Each fire hose joins the back of a firefighting robot and should trail toward the ground without a kink. This part turns the water between the robot's swivel joint and the hose coupling's neck. Three per robot, 180 a year.

Requirements:
- Turn: 40 degrees.
- Swivel end: aluminium ring, bore 62, outside 86.
- Hose end: aluminium neck, bore 62, outside 80.
- Both joints are permanent and watertight.
- Water: 27 L/s at 10 bar, sometimes dirty.
- One hose may take the whole drag of 1,500 N, sideways, 154 mm beyond the hose end.
- The next inlet's axis is 132 mm to the side, so stay within 66 mm of the bend's centre line.
- It gets dragged past walls and rubble.

A smooth bend with a curved bore is a casting's job, and at 180 a year a sand mould with a core is enough. I use A356, because it can be welded to the aluminium ring and neck, and hard anodise the finished inlet.

The bore stays 62 mm all the way, so nothing catches or slows the water. The centre line has a 100 mm radius. Outside I keep the swivel ring's 86 mm, which makes the wall 12 mm. Pressure hardly matters: 1 MPa × 31 / 12 = 2.6 MPa. Sideways drag matters more. At the swivel end it has a lever of 220 mm, so 330 N m on a section modulus of 45,600 mm³, or 7 MPa. The rest of the wall is there for knocks and for sound welds.

At the middle a plain band swells to 100 mm. Where walls and rubble scrape the bend, it gives them 19 mm of metal to wear instead of 12.

The band carries no bosses for plugs. In blind holes plugs would close nothing, and on bosses 54 mm from the centre line their 6 mm heads would reach 60 mm, 10 mm proud of the band, where rubble could catch them.

CAD program (build123d, mm):

```python
"""Inlet elbow."""

from math import acos, cos, radians, sin, tan
from build123d import *

INLET_BORE = 62
INLET_BEND = 40
INLET_R = 100
INLET_D = 86
X, Y, Z = Vector(1, 0, 0), Vector(0, 1, 0), Vector(0, 0, 1)
CUT = Mode.SUBTRACT


def facing(origin, way, x_dir=None):
    """A plane at origin whose z points along way."""
    way = Vector(way)
    return Plane(Vector(origin), x_dir=x_dir or (X if abs(way.X) < 0.9 else Y), z_dir=way)


def outline(points):
    """A face through (x, y) corners; a third number rounds the corner, or chamfers it if negative."""
    corners = [Vector(p[0], p[1]) for p in points]
    cuts = []
    for k, (p, here) in enumerate(zip(points, corners)):
        back, on = (corners[k - 1] - here).normalized(), (corners[(k + 1) % len(points)] - here).normalized()
        size, half = (p[2] if len(p) > 2 else 0), acos(max(-1, min(1, back.dot(on)))) / 2
        reach = size / tan(half) if size > 0 else -size
        cuts.append((here + back * reach, here + (back + on).normalized() * (size / sin(half) - size) if size > 0 else None, here + on * reach))
    edges = []
    for (a, middle, b), after in zip(cuts, cuts[1:] + cuts[:1]):
        if (a - b).length > 1e-6:
            edges.append(Edge.make_line(a, b) if middle is None else Edge.make_three_point_arc(a, middle, b))
        if (b - after[0]).length > 1e-6:
            edges.append(Edge.make_line(b, after[0]))
    return Face(Wire(edges))


def turned(profile, mode=Mode.ADD, on=Plane.XY):
    """Revolves (diameter, z) corners about z; a third number rounds or chamfers as in outline."""
    section = outline([(p[0] / 2, *p[1:]) for p in profile]).moved(Plane.XZ.location)
    add(Solid.revolve(section, 360, Axis.Z).moved(on.location), mode=mode)


def bent_pipe(start, heading, bends, d, bore=0):
    """A run of bends (toward, radius, angle), one solid each, with the plane of its far end."""
    here, heading, solids = Vector(start), Vector(heading), []
    for toward, radius, angle in bends:
        toward = Vector(toward).normalized()
        axis = Axis(here + toward * radius, heading.cross(toward))
        mouth = Plane(here, x_dir=-toward, z_dir=heading)
        solids.append(Solid.revolve(Face(Wire.make_circle(d / 2, mouth), [Wire.make_circle(bore / 2, mouth)] if bore else []), angle, axis))
        here = axis.position + (heading * sin(radians(angle)) - toward * cos(radians(angle))) * radius
        heading = heading * cos(radians(angle)) + toward * sin(radians(angle))
    return solids, facing(here, heading)


INLET_MIDDLE = Plane((INLET_R * (1 - cos(radians(INLET_BEND / 2))), 0, INLET_R * sin(radians(INLET_BEND / 2)))).rotated((0, INLET_BEND / 2, 0))


def inlet_run(d):
    return bent_pipe((0, 0, 0), Z, [(X, INLET_R, INLET_BEND)], d)


cored = True

with BuildPart() as part:
    add(inlet_run(INLET_D)[0])
    turned([(0, -17), (INLET_D - 4, -17), (100, -7, 8), (100, 7, 8), (INLET_D - 4, 17), (0, 17)], on=INLET_MIDDLE)
    if cored:
        add(inlet_run(INLET_BORE)[0], mode=CUT)

result = part.part
```
